Inside a pump's control chest, a coil spring needs guiding, and the seat on its free end needs a stop. One part does both, 1,500 times a year. The pocket's floor is the datum.

Neighbours:
- Housing pocket: 34 mm bore, flat iron floor.
- Spring: 32 mm outside, 25.6 mm inside, up to 280 N. Its fixed end rests at 1.5 mm.
- Seat: a 9.94 mm stem on the same axis, its end moving from 21.0 to 0.7 mm. The seat's 24 mm shoulder must be stopped at 36 mm, with 6.6 kN.
- A 12.4 mm retaining ring on the stem, with its outer face between 23.5 and 3.2 mm. It must catch if the seat moves about 1 mm beyond its normal outer end.

The space is full of oil, which must not lock the stem.

The loads are modest and the shape is round, so free-cutting steel 11SMnPb30, turned from bar, is enough.

A 1.5 mm flange of 33.8 mm centres the guide in the pocket and carries the spring. The tube is 24 mm outside, which leaves the spring 0.8 mm all round, and its mouth stands at 36 mm as the stop.

The mouth end has a 10 mm bore, 11.5 mm long, that guides the stem. Behind it the bore opens to 17.5 mm for the retaining ring. The step between them, at 24.5 mm, catches the ring after 1 mm of extra travel.

The wider bore leaves a 3.25 mm wall. Less the vent, its section is about 200 mm², so 6.6 kN gives 33 MPa.

The stem pushes out about 1.6 cm³ of oil as it enters. With the flange flat on the floor this oil would be trapped, so a 3 mm hole through the wall, close to the step, lets it out.

The model, in FreeCAD:

```python
"""Spring guide. z = 0 is the pocket's floor, and the tube runs from it toward -z."""

import FreeCAD as App
import Part
from FreeCAD import Vector

POCKET_D = 34
TUBE_D, TUBE_L, TUBE_FLANGE, TUBE_ROOM, TUBE_VENT = 24, 36, 1.5, (17.5, 24.5), 3
STEM_D = 10

TUBE_OUTLINE = [(TUBE_D / 2 - 1, -TUBE_L), (TUBE_D / 2, 2 - TUBE_L), (TUBE_D / 2, -TUBE_FLANGE), (POCKET_D / 2 - 0.1, -TUBE_FLANGE), (POCKET_D / 2 - 0.1, 0)]
TUBE_VENT_AT = 3 - TUBE_ROOM[1]

room_d, room_depth = TUBE_ROOM
bore = [(room_d / 2, 0), (room_d / 2, -room_depth), (STEM_D / 2, -room_depth), (STEM_D / 2, -TUBE_L)]
points = [Vector(r, 0, z) for r, z in TUBE_OUTLINE + bore]
half = Part.Face(Part.makePolygon(points + points[:1]))
guide = half.revolve(Vector(0, 0, 0), Vector(0, 0, 1), 360)

# the vent goes through the +x wall only
vent = Part.makeCylinder(TUBE_VENT / 2, TUBE_D / 2 + 1, Vector(0, 0, TUBE_VENT_AT), Vector(1, 0, 0))
guide = guide.cut(vent)

result = guide
Part.show(result)
```
